Legs and modules clamp to a rib under a robot's beam. This part is the movable half of each clamp. Origin: the rib's lower front edge; y to the rear, z up.

- In front of the rib, the beam's underside has a groove from y = −14.5 to 0, 7 mm deep. The rib's flank forms its rear side and leans back by 5.8 mm over that depth.
- The fixed half lies under the rib. It is 26 mm wide, with its front face at y = −2, its top at z = 0 and its foot at z = −16. It has one M4 thread in the middle of that face, at z = −9.
- With the loaded arm reaching out, the rib presses forwards on the jaw with up to 0.8 kN.
- It must go on from below and in front, with the beam in place.
- 1,050 a year.

The jaw has the same section all along, and a thousand a year pay for a small die. It is therefore sawn from a 6063 extrusion in 26 mm lengths, counterbored and anodised.

A tooth rises 6 mm into the groove, and its sloping face matches the rib's flank. The tooth is 13.5 mm deep, so it passes the 14.5 mm mouth and then moves back over the flank. Tightening draws the rib rearwards and down on to the fixed half.

The jaw's back stands 0.5 mm off the fixed half, so the screw pulls the tooth home before the faces can meet. One M4 screw lies in a counterbore 4 mm deep. At 2 N·m it pulls about 2 / (0.2 × 0.004) = 2.5 kN. If the jaw tips on its foot, the screw acts 7 mm up and the tooth 19 mm up. That leaves 2.5 × 7 / 19 = 0.9 kN against 0.8 kN. The margin is thin and should be tested.

The model, in build123d:

```python
"""Claw jaw. Here the rib's lower front edge lies at y = 353, z = 744."""

import math
from build123d import *

CUT = Mode.SUBTRACT
WAY = {sign + axis: tuple(int(sign + "1") * (axis == k) for k in "xyz") for sign in "+-" for axis in "xyz"}


def place(x=0, y=0, z=0, up="+z", along=None):
    """A place whose z points up and whose x points along."""
    return Location(Plane((x, y, z), x_dir=WAY[along or ("+y" if up[1] == "x" else "+x")], z_dir=WAY[up]))


def across(axis, at):
    """The sketch plane square to an axis; its coordinates are the other two, in the order x, y, z."""
    return {"x": Plane.YZ.offset(at), "y": Plane.XZ.offset(-at), "z": Plane.XY.offset(at)}[axis]


def outline(corners):
    """A sketch through corners (u, v) or (u, v, radius)."""
    points, turns = [Vector(c[0], c[1]) for c in corners], []
    for k, (p, c) in enumerate(zip(points, corners)):
        back, on = (points[k - 1] - p).normalized(), (points[(k + 1) % len(points)] - p).normalized()
        r, half = (*c, 0)[2], math.radians(back.get_angle(on) / 2)
        turns.append((p + back * (r / math.tan(half)), p + (back + on).normalized() * (r / math.sin(half) - r), p + on * (r / math.tan(half))) if r else (p,))
    with BuildSketch() as sketch:
        with BuildLine():
            add([Edge.make_three_point_arc(*t) for t in turns if len(t) > 1] + [Edge.make_line(s[-1], t[0]) for s, t in zip(turns, turns[1:] + turns[:1]) if (s[-1] - t[0]).length > 1e-5])
        make_face()
    return sketch.sketch


def pad(axis, a, b, shape, mode=Mode.ADD):
    """Extrudes an outline from a to b along an axis."""
    sketch = outline(shape) if isinstance(shape, list) else shape
    extrude(across(axis, min(a, b)) * sketch, abs(b - a), dir=[float(axis == k) for k in "xyz"], mode=mode)


def spun(profile):
    """The solid that a profile (radius, z) sweeps about z."""
    with BuildPart() as part:
        revolve(Plane.XZ * outline(profile), Axis.Z)
    return part.part


BEAM_Z = (744, 836)
CLAW_Z = 728
CLAW_W = 26
CLEAR = {2.9: 3.4, 3: 3.4, 3.5: 3.9, 4: 4.5, 5: 5.5, 6: 6.6}
HEAD = {3: 6, 4: 8}


def passage(d, length, sunk=False, sink=0):
    """A screw's clearance hole, countersunk or counterbored."""
    r = CLEAR[d] / 2
    mouth = [(0, 0), (1.12 * d, 0), (r, r - 1.12 * d)] if sunk else [(0, sink), (HEAD[d] / 2, sink), (HEAD[d] / 2, 0), (r, 0)] if sink else [(0, 0), (r, 0)]
    return spun(mouth + [(r, -length), (0, -length)])


def sink(hole, *at):
    """Cuts a hole at each place."""
    add([p * hole for p in at], mode=CUT)


DOVETAIL = (353, 397)  # the rib under the beam that all claws grip


def hook(y, way):
    """The tooth that bears on a flank of the dovetail."""
    z = BEAM_Z[0]
    return [(y, z), (y + 4.5 * way, z + 5.4), (y + 4.5 * way, z + 6), (y - 6 * way, z + 6)]


width = CLAW_W

z = BEAM_Z[0]
with BuildPart() as part:
    pad("x", -width / 2, width / 2, [(333, CLAW_Z, 0.5), (350.5, CLAW_Z, 0.5), (350.5, z + 0.3), (DOVETAIL[0] + 0.25, z + 0.3), *hook(DOVETAIL[0], 1)[1:3], (344, z + 6, 0.5), (344, z - 0.3), (333, z - 0.3, 0.5)])
    sink(passage(4, 14, sink=4), place(0, 337, CLAW_Z + 7, "-y"))

result = part.part
```
